A robot's turning shoulder needs an end stop on its fixed base. The stop sits in a round-ended pocket, 22.1 by 60.1 mm and about 6 mm deep, centred 82 mm from the axis with its long side along the direction of travel. The pocket's floor has two M8 threads, 19 mm either side of the middle. Measured from that floor, the shoulder's lug sweeps past with its underside at 32 mm and flat flanks up to 41 mm, and it can strike from either side. The drive's peak of 430 N m must leave no lasting bend. A crash brings 63 J, and then the stop may be spoiled but neither casting may break. We need 400 a year.

The peak torque gives 430 / 0.082 = 5.2 kN at the lug. I want a piece that is elastic at that load and yields in a crash, so it is soft mild steel, milled from flat bar and left unhardened.

The tongue is 40 mm high, which overlaps the lug by 8 mm. It is 22 mm wide and 12 mm thick, with a 4 mm radius at the root. The blow lands about 18 mm above that radius: 5240 × 18 / (22 × 12² / 6) = 179 MPa, under the 225 MPa yield of bar over 16 mm thick. In a crash the section folds at roughly 350 MPa × 792 mm³ = 277 N m, so 63 J bend it by about 13°.

The foot fills the pocket, 60 by 22 mm with round ends, so the pocket takes the shear. It is 14 mm thick, and M8 cap heads on it end at 22 mm, well under the lug. The two holes are 9 mm.

CAD program (CadQuery, mm):

```python
"""J1 stop tongue."""

import cadquery as cq

CLEAR = {3: 3.4, 4: 4.5, 5: 5.5, 6: 6.6, 8: 9, 10: 12}

TONGUE_WIDE = 22
TONGUE_THICK = 12
TONGUE_HIGH = 40
TONGUE_ROOT = 4
TONGUE_FOOT = 60
TONGUE_FOOT_HIGH = 14
TONGUE_SCREWS = [(0, -19), (0, 19)]

tongue = (
    cq.Workplane("XY")
    .slot2D(TONGUE_FOOT, TONGUE_WIDE, 90)
    .extrude(TONGUE_FOOT_HIGH)
    .union(cq.Workplane("XY").rect(TONGUE_WIDE, TONGUE_THICK).extrude(TONGUE_HIGH))
)
tongue = tongue.edges("|X").edges("<Z").fillet(TONGUE_ROOT)
tongue = tongue.faces(">Z").edges("|X").fillet(1)

result = (
    tongue.faces("<Z")
    .workplane(origin=(0, 0, 0))
    .pushPoints(TONGUE_SCREWS)
    .hole(CLEAR[8])
)
```
